The first wheel of a spring motor also closes one end of the spring's barrel. Distances run along its axis, from the outer face of its teeth toward the spring.

- It turns on a steel journal of 7.96 mm, which ends at 4.7 in a 10 mm shoulder.
- The barrel drum, 46 mm inside and 47.6 outside, starts at 3 and turns with the wheel. The spring's edge runs at 5.
- Between 0 and 3 it drives a pinion of 10 teeth at 28.7 mm, and two wheels of 36 teeth at 37.8 and 37.85 mm. All are module 0.7, shifted +0.4.
- The pinion must turn 7.2 times as fast as the barrel.
- Another wheel sweeps past between -3 and -1, to within 8.5 mm of the axis.
- Torque reaches 0.54 N m at 2 rpm.
- 100 a year, to run for decades with oil.

The ratio gives 7.2 × 10 = 72 teeth. They are shifted by -0.4, which balances the pinion's shift and keeps the given centres. The tip circle is then 51.2 mm.

At full winding a tooth carries 540/25.2 = 21 N. On teeth 3 mm wide that is about 30 MPa, easy for free-cutting brass, which also runs well on the steel journal. The blank is turned, its bore reamed to 8 mm, and the teeth hobbed.

A spigot of 45.96 mm enters the drum and centres it for soldering. It ends at 4.5, short of both shoulder and spring. On the other face a boss 12 mm across and 2 mm high lengthens the bearing to 6.5 mm, and still clears the passing wheel by 2.5 mm. The root circle, 48.1 mm, is larger than the drum, so the hob cuts clear of the spigot and the pinion clears the drum.

CAD program (build123d, mm):

```python
"""Great wheel. The outer face of its teeth lies at z = 8, and z runs toward the spring."""

import math
from build123d import *

PLAY = 0.04
SMALL_STEP, LEAD_IN = 0.5, 0.4  # a small step in diameter is a taper of that length
GREAT = (0.7, 72, -0.4, 3)
SECOND_PINION = (0.7, 10, 0.4, 4.5)
THIRD_PINION = (0.5, 8, 0.55, 4)
TOPPED = {SECOND_PINION: 8.8, THIRD_PINION: 5.3}  # the pinions' blanks are turned under size, which leaves a land on each leaf
BACKLASH = 0.06
GREAT_DEPTH = 8
BARREL_BORE = 46
BARREL_JOURNAL = 8


def polar(r, degrees):
    return r * math.cos(math.radians(degrees)), r * math.sin(math.radians(degrees))


def pitch_d(gear, helix=0):
    return gear[0] * gear[1] / math.cos(math.radians(helix))


def turned(lands, bore=0, edge=0.2):
    """A round piece about z. lands: z of its foot, then diameter and end of each land; its two ends are chamfered."""
    z, points, sizes = lands[0], [], [0, *(d for d, _ in lands[1:]), 0]
    for (d, end), before, after in zip(lands[1:], sizes, sizes[2:]):
        points += [(d / 2, z + LEAD_IN * (0 < d - before < SMALL_STEP)), (d / 2, end - LEAD_IN * (0 < d - after < SMALL_STEP))]
        z = end
    (r0, z0), (r1, z1) = points[0], points[-1]
    points = [(bore / 2, z0), (r0 - edge, z0), (r0, z0 + edge), *points[1:-1], (r1, z1 - edge), (r1 - edge, z1), (bore / 2, z1)]
    with BuildPart() as piece:
        with BuildSketch(Plane.XZ):
            Polygon(*dict.fromkeys(points), align=None)
        revolve(axis=Axis.Z)
    return piece.part


def tip_d(gear, helix=0):
    module, _, shift, _ = gear
    return TOPPED.get(gear, pitch_d(gear, helix) + 2 * module * (1 + shift))


def toothed(gear, helix=0):
    """Outline of involute teeth, 20 degrees square to the tooth, the first tooth on x."""
    module, teeth, shift, _ = gear
    normal_slope = math.tan(math.radians(20))
    pressure = math.atan(normal_slope / math.cos(math.radians(helix)))
    base, tip = pitch_d(gear, helix) / 2 * math.cos(pressure), tip_d(gear, helix) / 2
    root, involute = pitch_d(gear, helix) / 2 + (shift - 1.25) * module, lambda a: math.tan(a) - a
    at_pitch = (math.pi / 2 + 2 * shift * normal_slope - BACKLASH / module) / teeth
    half = lambda r: math.degrees(at_pitch + involute(pressure) - involute(math.acos(min(base / r, 1))))
    low, edges = max(base, root), []
    for k in range(teeth):
        at = lambda r, side, k=k: polar(r, 360 * k / teeth + side * half(r))
        for side in (-1, 1):
            edges.append(Edge.make_three_point_arc(at(low, side), at((low + tip) / 2, side), at(tip, side)))
            if root < low:
                edges.append(Edge.make_line(at(root, side), at(low, side)))
        edges += [Edge.make_three_point_arc(at(tip, -1), at(tip, 0), at(tip, 1)), Edge.make_line(at(root, 1), at(root, -1, k + 1))]
    face = Face(Wire(edges))
    return face if face.normal_at().Z > 0 else -face


DRUM_DEPTH = GREAT_DEPTH + GREAT[3]
SPRING_DEPTH = DRUM_DEPTH + 2
GREAT_WHEEL = [GREAT_DEPTH - 2, (12, GREAT_DEPTH), (tip_d(GREAT), DRUM_DEPTH), (BARREL_BORE - PLAY, SPRING_DEPTH - 0.5)]
lands = GREAT_WHEEL
gear = GREAT
depth = GREAT_DEPTH
bore = BARREL_JOURNAL

with BuildPart() as arbor:
    add(turned(lands, bore))
    with BuildSketch(Plane.XY.offset(depth)):
        Circle(tip_d(gear))
        add(toothed(gear), mode=Mode.SUBTRACT)
    extrude(amount=gear[3], mode=Mode.SUBTRACT)

result = arbor.part
```
